This is the left outer wall of a foam-filled under-counter wine cooler, seen in the kitchen and sealed against by the door. 20,000 a year. Sizes run from the cabinet's outer left face, its front face and the floor.

- Body 529 deep; the top panel's upper face is at 835, and its front flange meets this part in a 45° mitre.
- The door's magnetic gasket pulls on the front face, 11 to 20 in from the left.
- The inner liner's rim is taped behind that face, 16.5 to 24.5 in.
- The base hangs on 3.5 mm screws from below, 11.5 in and 120, 230, 340, 385 and 500 back, at height 6.
- A 44 wide foot bar passes out under the front at heights 6 to 11, and runs back to 100.
- Two 3 mm hole plugs go in the front, 5.5 in, at heights 795 and 824.
- Foam bonds to the inside. Kitchen damp and cleaning.

The gasket's magnet needs steel to pull on, and the foam stiffens the wall, so 0.5 mm DC01 sheet is enough. It is blanked from coil, flanged, and powder coated with the welded shell.

The front flange is 25 wide. That covers both the magnet's track and the full width of the liner's tape, which ends at 24.5. Its top corner is cut at 45° for the top panel's flange. Its lower end stops at height 11, so that the foot bar can pass.

A second flange, 20 wide, turns in at the bottom and carries five 3.8 mm clearance holes for the base screws. It starts 104 back, behind the end of the foot bar. Sheet this thin holds no tapping thread, so the screws must grip something behind it. All bends have an inner radius of one thickness. The two 3 mm plug holes are in the front flange.

The part in OpenSCAD (millimetres):

```openscad
// Left side. x = 0 is the cabinet's middle, so its outer left face is at x = -298.5; y = 0 is the front face, z = 0 the floor.

$fn = 96;

HALF = 298.5;
DEPTH = 529;
SKIRT = 6;
TOP = 835;
SHEET = 0.5;
FLANGE = 25;
CAPS_SIDE = [[-293, 824], [-293, 795]];
PLATE_T = 5;
POST_L = 100;
POST_LOW = SKIRT + PLATE_T;
REAR_POST_SCREWS = [385, 500];
NUT_HOLES = [-110, 0, 110];
SILL = [287, 230];
PAN_SCREWS = [
    for (y = concat([for (h = NUT_HOLES) SILL[1] + h], REAR_POST_SCREWS)) [-SILL[0], y]
];
CLEAR = 3.8;

edge = HALF - 2 * SHEET;
top = TOP - 2 * SHEET;
eps = 0.01;

// Points of an arc about c, from angle a to angle b.
function arc(c, r, a, b, n = $fn / 4) =
    [for (i = [0:n]) let (t = a + (b - a) * i / n) c + r * [cos(t), sin(t)]];

// Profile of a flange and a wall, bent at an inner radius of one thickness.
module folded(flange, start, end) {
    bend = [-edge, start + 2 * SHEET];
    polygon(concat(
        [[flange - HALF, start]],
        arc(bend, 2 * SHEET, 270, 180),
        [[-HALF, end], [SHEET - HALF, end]],
        arc(bend, SHEET, 180, 270),
        [[flange - HALF, start + SHEET]]
    ));
}

module side() {
    translate([0, 0, SKIRT + 2 * SHEET])
        linear_extrude(top - SKIRT - 2 * SHEET)
            folded(FLANGE, 0, DEPTH);
}

module skirt() {
    translate([0, DEPTH - 5, 0])
        rotate([90, 0, 0])
            linear_extrude(DEPTH - 5 - POST_L - 4)
                folded(20, SKIRT, SKIRT + 10);
}

module mitre() {
    translate([0, SHEET + eps, 0])
        rotate([90, 0, 0])
            linear_extrude(1)
                polygon([
                    [-edge - eps, top + eps],
                    [30 - edge, top + eps],
                    [30 - edge, top - 30]
                ]);
}

module pan_holes() {
    for (p = PAN_SCREWS)
        translate([p[0], p[1], SKIRT - 1])
            cylinder(d = CLEAR, h = 2);
}

// the foot bar passes here
module foot_bar() {
    translate([-HALF - eps, -eps, 0])
        cube([HALF + eps, 2 * SHEET + eps, POST_LOW]);
}

module cap_holes() {
    for (p = CAPS_SIDE)
        translate([p[0], 1, p[1]])
            rotate([90, 0, 0])
                cylinder(d = 3, h = 2);
}

difference() {
    union() {
        side();
        skirt();
    }
    mitre();
    pan_holes();
    foot_bar();
    cap_holes();
}
```
